We need 100,000 a year of a double gear that spins free on the 1.3 mm steel output shaft of a micro servo. An 11-tooth pinion, module 0.25 and 25°, drives it from 6 mm away, with teeth up to 1.17 mm above this gear's underside; on the same side it drives a 26-tooth wheel, module 0.35 and 20°, between 1.2 and 3.3 mm, with 15 N at stall. When a user presses the horn on, up to 50 N comes down through the output gear, whose underside lies at 3.5 mm, and must pass through this gear into a fixed horseshoe of 1.9 to 2.7 mm radius below it. The housing is 9.8 mm wide inside, dry and lightly greased.

This gear is also a thrust column, so both ends are flat and its length of 3.47 mm leaves only 0.03 mm to the output gear. The wheel has 38 teeth, 9.5 mm over the tips, as large as the housing allows. Its 1.0 mm face stays under the 26-tooth wheel. The pinion has 8 teeth of module 0.35.

At stall the worst root carries about 47 MPa. Acetal would yield at 65, which leaves little for shocks; glass-filled nylon bears about 110 when moist. Between the 1.34 mm bore and the pinion's root there is still 0.5 mm of wall.

Teeth and bore are moulded in one half of the tool. The three gate marks start at 2.75 mm radius, just outside the horseshoe, and are sunk by 0.3 mm, so no stub can rub there.

CAD program (CadQuery, mm):

```python
"""Second gear."""

from math import acos, cos, degrees, hypot, pi, radians, sin, sqrt, tan
import cadquery as cq

LEAD_IN = 0.2
STAGES = [(0.2, 25, 0.12, (7, 0.45, 1.06, 1.9), (46, -0.45, 8.62, 9.46)),
          (0.25, 25, 0.1, (11, 0.3, 2.38, 3.38), (38, -0.78, 8.52, 9.5)),
          (0.35, 20, 0.06, (8, 0.5, 2.33, 3.78), (26, -0.35, 8.08, 9.49)),
          (0.4, 25, 0.06, (8, 0.25, 2.5, 4.15), (22, -0.25, 7.7, 9.34))]
PINIONS, WHEELS = [stage[3] for stage in STAGES], [stage[4] for stage in STAGES]
ROOT_ROUND = 0.3  # in modules
WHEEL_Z = [(13.75, 14.5), (14.7, 15.7), (15.9, 18), (18.2, 21.8)]
THRUST_PLAY = 0.03
RUNNING = 0.04
GATE_R, GATE_SINK_D, GATE_SINK = 3.2, 0.9, 0.3  # three gate marks lie sunk in each wheel's underside
POT_SHAFT_D = 1.3


def polar(r, angle):
    return r * cos(radians(angle)), r * sin(radians(angle))


def involute_gear(module, pressure_angle, backlash, teeth, shift, root_d, tip_d, first_tooth):
    """Spur teeth with round roots, each thinned by half the backlash, with the first one at the given angle."""
    alpha = radians(pressure_angle)
    base, root, tip = module * teeth / 2 * cos(alpha), root_d / 2, tip_d / 2
    foot = max(base, root + ROOT_ROUND * module)

    def half(r):
        roll = acos(min(base / r, 1))
        return degrees((pi / 2 + 2 * shift * tan(alpha) - backlash / 2) / teeth + tan(alpha) - alpha - tan(roll) + roll)

    start, end = (sqrt(r * r - base * base) for r in (foot, tip))
    flank, step = [hypot(base, start + (end - start) * part) for part in (0, 0.35, 0.6, 0.8, 1)], 360 / teeth
    gear = cq.Workplane("XY").moveTo(*polar(foot, first_tooth - half(foot)))
    for a in (first_tooth + k * step for k in range(teeth)):
        gear = (gear.spline([polar(r, a - half(r)) for r in flank[1:]], includeCurrent=True)
                .threePointArc(polar(tip, a), polar(tip, a + half(tip)))
                .spline([polar(r, a + half(r)) for r in flank[-2::-1]], includeCurrent=True)
                .threePointArc(polar(root, a + step / 2), polar(foot, a + step - half(foot))))
    return gear.close()


def pinion_teeth(stage, toward):
    """A tooth points toward the wheel."""
    return involute_gear(*STAGES[stage][:3], *PINIONS[stage], toward)


def wheel_teeth(stage, toward):
    """A gap points toward the pinion."""
    return involute_gear(*STAGES[stage][:3], *WHEELS[stage], toward + 180 / WHEELS[stage][0])


GATES = [polar(GATE_R, 60 + 120 * k) for k in range(3)]
stage = 1
toward = (0, 0)
teeth_top = WHEEL_Z[3][0] - THRUST_PLAY
shaft = POT_SHAFT_D

low, high = WHEEL_Z[stage]
bore = cq.Workplane("XY").circle((shaft + RUNNING) / 2).extrude(teeth_top - low)
gate_marks = cq.Workplane("XY").pushPoints(GATES).circle(GATE_SINK_D / 2).extrude(GATE_SINK)

result = (
    wheel_teeth(stage, toward[0]).extrude(high - low)
    .union(pinion_teeth(stage + 1, toward[1]).extrude(teeth_top - low))
    .cut(bore)
    .edges(cq.selectors.BoxSelector((-shaft, -shaft, -0.01), (shaft, shaft, 0.01), boundingbox=True))
    .chamfer(LEAD_IN / 2)
    .cut(gate_marks)
)
```
